A single column carries the robot's belt deck above its base. Design the shaft between its two end flanges. The flanges will be turned to suit it. The lower flange's top face is the datum, and the upper flange's underside is at 243 mm.

All cables to the deck rise inside. Four M8 screws come down through the upper flange on a 78 mm square, and their ends must stay inside the shaft. Outside, the robot's top cover has a round hole of 156 mm and must slide up and down past the column.

The worst load is a 20 kg parcel leaving over a corner of the deck during a quick stop: about 80 N m of bending and 400 N downward. It is in plain view. 100 a year.

The screws' outer edges lie 59 mm from the axis, so the bore must exceed 118 mm. The cover's hole caps the outside at 156 mm. A tube of 150 mm with a 4 mm wall fits between them: 142 mm of bore, and 3 mm of room to the cover all round.

Stress doesn't decide the section. Its modulus is about 65,000 mm³, so 80 N m give 1.2 MPa. The wide tube gives the flanges a broad base, and a 4 mm wall is easy to weld to them.

I take 6061-T6 tube, because it is light high up on the robot. It is sawn square to 243 mm and needs no other work. It is painted once the flanges are welded on, so the joints are covered too.

The model, in CadQuery:

```python
"""Column tube."""

import cadquery as cq

PEDESTAL_TOP = 240
COLUMN_D = 150
COLUMN_WALL = 4
FOOT_T = 8
CAP_T = 4
HEAD_Z = 495
COLUMN_L = HEAD_Z - CAP_T - PEDESTAL_TOP - FOOT_T


def make_column_tube():
    return (
        cq.Workplane("XY")
        .circle(COLUMN_D / 2)
        .circle(COLUMN_D / 2 - COLUMN_WALL)
        .extrude(COLUMN_L)
    )


result = make_column_tube()
```
